A round terminal box on a conveyor drum needs its cover.

From the gasket's outer face as datum:
- The box's rim is 95 mm across. Its opening is 88 mm in diameter, less three bosses of 5.5 mm radius at the screws.
- Three M4 threads, on an 82 mm circle and 120° apart, begin 1.1 mm below the datum and are 11 mm deep. The screws are M4 × 12 with heads 7 mm across and 2.6 mm high.
- The cover may stand up to 15 mm above the datum.
- Nothing inside the box reaches the datum. The box is earthed, and holds 400 V terminals.

It must press the gasket all round, shed water, leave no screw heads standing out to catch on things, and take knocks outdoors. IP66/67. 3,000 a year.

At this volume a pressure die-cast lid in A380 comes out with its holes and needs no machining, only tumbling and powder coating. As the lid lies on rubber, only its screws can earth it. The recess floors must therefore be plugged against the powder and stay bare under the heads, or a loose wire could make the lid live.

The outside is slightly domed, from 5 mm at the edge to 6.9 mm in the middle. Water runs off, and the curve stiffens the lid between its three screws. The inside is hollowed to the same curve, leaving a 3 mm wall that fills and cools evenly. The hollow follows the box's opening, so the full rim and the three screw pads stay solid on the gasket.

The screw holes are 4.5 mm, with 8 mm recesses whose floors lie 2.8 mm above the gasket face. The dome is just under 5.5 mm high there, so the 2.6 mm heads end within about 0.3 mm of the surface. The screws then reach 8 mm into the box, two diameters, and stay clear of the threads' ends.

The rim leans by 3° and the hollow by 5° so that the casting leaves its die, and the outer edge is rounded by 2 mm. The screw holes and their recesses are still drawn straight, and would drag on their cores. Before the die is made they need 2° of draft, opening outward: from 4.5 to 4.7 mm in the holes, and from 8 to 8.2 mm in the recesses.

The model, in build123d:

```python
"""Box lid. Slightly domed; z = 0 is its face on the gasket."""

import math
from build123d import *

BOX_D = 95
BOX_DEPTH = 41
BOX_RIM = 33
BOX_WALL = 3.5
LID_GASKET_GAP = 1.1
LID_EDGE, LID_EDGE_R, LID_WALL = 5, 2, 3
LID_SCREWS = 3
LID_SCREW_CIRCLE = 82
LID_SCREW_START = 30
LID_HOLE_D = 4.5
LID_BOSS_D = 11
LID_RECESS_D = 8
LID_SCREW_SEAT = 2.8
UP = (Align.CENTER, Align.CENTER, Align.MIN)


def tan(degrees):
    return math.tan(math.radians(degrees))


def bore(diameter, start, end, at=(0, 0)):
    """Takes a round hole along Z out of the piece that is being built."""
    with Locations((*at, min(start, end))):
        Cylinder(diameter / 2, abs(end - start), align=UP, mode=Mode.SUBTRACT)


def box_mouth(z):
    """The opening that box, gasket and lid share: round, less the three screw bosses."""
    with BuildSketch(Plane.XY.offset(z)) as mouth:
        Circle(BOX_D / 2 - BOX_WALL)
        with PolarLocations(LID_SCREW_CIRCLE / 2 + LID_BOSS_D / 2, LID_SCREWS, LID_SCREW_START):
            SlotCenterToCenter(LID_BOSS_D, LID_BOSS_D, mode=Mode.SUBTRACT)
        offset(amount=-3)
        offset(amount=3)  # rounds the corners beside the bosses
    return mouth.sketch


r, top = BOX_D / 2, BOX_DEPTH - BOX_RIM - LID_GASKET_GAP
edge = r - LID_EDGE * tan(3)
dome = (edge**2 + (top - LID_EDGE) ** 2) / 2 / (top - LID_EDGE)
with BuildPart() as hollow:
    extrude(box_mouth(0), top, taper=5)
    with Locations((0, 0, top - dome)):
        Sphere(dome - LID_WALL, rotation=(90, 0, 0), mode=Mode.INTERSECT)
    fillet(hollow.faces().filter_by(GeomType.SPHERE).edges(), 1)
with BuildPart() as lid:
    with BuildSketch(Plane.XZ) as half:
        with BuildLine():
            Polyline((0, top), (0, 0), (r, 0), (edge, LID_EDGE))
            RadiusArc((0, top), (edge, LID_EDGE), dome)
        make_face()
        fillet(half.vertices().sort_by_distance((edge, LID_EDGE))[0], LID_EDGE_R)
    revolve(axis=Axis.Z)
    add(hollow.part, mode=Mode.SUBTRACT)
    with PolarLocations(LID_SCREW_CIRCLE / 2, LID_SCREWS, LID_SCREW_START):
        bore(LID_HOLE_D, 0, top)
        bore(LID_RECESS_D, LID_SCREW_SEAT, top)

result = lid.part
```
